- Sliding cover that shields a pump's rotor from above and from the left. It is pulled out by hand, and pushed back 107 mm for access.
- Datum: middle of the rail carriage's mounting face, guard out; x forward, y toward the pump, z up.
- Carriage: M3 threads 20 x 20; its face leans 0.5° toward the pump at the top. A steel plate clamps the guard from inside; its 4 mm catch pin passes through at (0, −18.5).
- Rotor: x 58 to 146, y 28 to 60, axis z −63 to −15, diameter 32. It can shift 9 forward.
- Also inside the guard: the pump's body, from y 11 and up to z 7 when raised; the lift's column, behind x −32 and up to z 16.
- Hood opening, front at x 33: y −1 to 118.2, z −44.7 to 25.2, upper left corner R 10.7. Beyond y 79 only a slit is open, z 20.7 to 25.2.
- Hood's rear wall: 28 behind the carriage when pushed in.
- Catches need 6 N. Wiped with 70% ethanol. 1,000 a year.

The hood's opening leaves room for an L: one wall beside the pump and one above it. I mould this in PC-ABS, 3.5 mm thick and 176 mm long, with 0.5° draft to match the carriage's lean.

The front edge lies 150 mm ahead of the carriage, 4 mm past the rotor. Pushed in, it still stands 10 mm out of the hood. There a rib 75 mm wide and 4 mm high gives the fingers a hold once the guard is partly out; pushed in, it stands 2 mm from the hood, too near for a finger to get behind it. The long free end gets an inward lip, 4.5 mm deep, as a stiffener. Fingers reach behind this lip from below to pull the guard out. The outer corner has R 10 to pass the opening.

Four holes of 3.4 mm take the carriage's screws. The pin's hole is 4.5 mm, so the steel plate carries the pin and the plastic does not. All five lie across the pull and are drilled in a jig.

Finger reach is to be tested. The front, right and underside are open, a lowered rotor lies below the side wall's edge, and one shifted forward ends 5 mm beyond the front. So the guard alone does not fully shield the rotor from the left: its side wall ends at z −44, and the rotor reaches down to −79, 35 mm lower. The hood's opening lets the wall go no deeper. I therefore ask the pump's designer for a removable cover on the pump, which moves with it and hides the rotor from the left and from above, over its full 88 mm and down to 16 mm below the axis. The cover has to stay within the pump's outline, from y 11 and up to z 7 when raised; there the guard's lip slides past it with over 2.5 mm to spare. The pump is not to run without this cover, as the guard leaves those 35 mm open.

CAD program (FreeCAD, mm):

```python
"""Guard. The origin is at its front end, level with the top face: x 150, y 0.2, z 24.5 from the brief's datum.
GUARD_AT, RUNNER_X, RUNNER_Z and TRACK are in the whole machine's coordinates."""

import FreeCAD as App
import Part
from FreeCAD import Vector
from math import radians, tan

UP = Vector(0, 0, 1)
FRONT = Vector(1, 0, 0)
SIDES = (-1, 1)
CLEAR = {3: 3.4, 4: 4.5}
GUARD_AT, GUARD_L, GUARD_W, GUARD_H, GUARD_T, GUARD_R = Vector(135, -126.5, 213.5), 176, 117.5, 68.5, 3.5, 10
GUARD_DRAFT = 0.5
RUNNER_X = -15
RUNNER_Z = 189
TRACK = App.Placement(
    Vector(RUNNER_X, GUARD_AT.y - 0.6 + (RUNNER_Z - GUARD_AT.z + GUARD_H) * tan(radians(GUARD_DRAFT)), RUNNER_Z),
    App.Rotation(FRONT, -GUARD_DRAFT))
CATCH_Z = -18.5
CARRIAGE_HOLES = 20


def level(points, z):
    return [(x, y, z) for x, y in points]


def square(pitch, x=0, y=0):
    return [(x + i * pitch / 2, y + j * pitch / 2) for i in SIDES for j in SIDES]


def area(x, y, z, r=0):
    """The outline of a level rectangle between the given limits, with corners of radius r."""
    if not r:
        corners = [(x[0], y[0]), (x[1], y[0]), (x[1], y[1]), (x[0], y[1]), (x[0], y[0])]
        return Part.makePolygon([Vector(*p) for p in level(corners, z)])
    centres = [(x[1] - r, y[1] - r), (x[0] + r, y[1] - r), (x[0] + r, y[0] + r), (x[1] - r, y[0] + r)]
    arcs = [Part.makeCircle(r, Vector(*p), UP, 90 * i, 90 * i + 90) for i, p in enumerate(level(centres, z))]
    edges = []
    for arc, following in zip(arcs, arcs[1:] + arcs[:1]):
        edges += [arc, Part.makeLine(arc.Vertexes[-1].Point, following.Vertexes[0].Point)]
    return Part.Wire(edges)


def slab(x, y, z, r=0, taper=0):
    """A block between the given limits, with upright corners of radius r; it narrows from z[0] to z[1] by taper."""
    d = (z[1] - z[0]) * tan(radians(taper))
    end = area((x[0] + d, x[1] - d), (y[0] + d, y[1] - d), z[1], r - d if r else 0)
    return Part.makeLoft([area(x, y, z[0], r), end], True, True)


def round_top(block, r):
    """Rounds the top edge on the low y side."""
    edge = max(block.Edges, key=lambda e: e.CenterOfMass.z - e.CenterOfMass.y)
    return block.makeFillet(r, [edge])


body = round_top(slab((-GUARD_L, 0), (-0.6, GUARD_W), (-GUARD_H, 0), taper=GUARD_DRAFT), GUARD_R)
front_edges = [e for e in body.Edges
               if e.CenterOfMass.x > -1 and e.CenterOfMass.z > 1 - GUARD_H and e.CenterOfMass.y < GUARD_W - 2]
body = body.makeFillet(3, front_edges)
# finger rib
body = body.fuse(slab((-8.5, -4.5), (25, 100), (0, 4), 1.9, 6)).removeSplitter()

GUARD_HOLES = level(square(CARRIAGE_HOLES), CLEAR[3]) + [(0, CATCH_Z, CLEAR[4])]

guard = body
for x, inset, r in (((-GUARD_L - 10, -GUARD_T), GUARD_T, GUARD_R - GUARD_T), ((-10, 10), 8, 4)):  # the inside, then the front lip
    room = slab(x, (inset - 0.6, GUARD_W + 10), (-GUARD_H, -inset), taper=GUARD_DRAFT)
    guard = guard.cut(round_top(room, r))

# rounds the lower front corner
limits = Part.makeBox(GUARD_L + 10.5, 4 * GUARD_W, GUARD_H + 20.5, Vector(-GUARD_L - 10, -2 * GUARD_W, -GUARD_H - 0.5))
corner = [e for e in limits.Edges if e.CenterOfMass.x > 0.4 and e.CenterOfMass.z < -GUARD_H]
guard = guard.common(limits.makeFillet(7, corner))

track = App.Placement(GUARD_AT, App.Rotation()).inverse() * TRACK
for x, z, d in GUARD_HOLES:
    hole = Part.makeCylinder(d / 2, 6, Vector(x, -0.5, z), Vector(0, 1, 0))
    guard = guard.cut(hole.transformed(track.toMatrix()))

result = guard.removeSplitter()
Part.show(result)
```
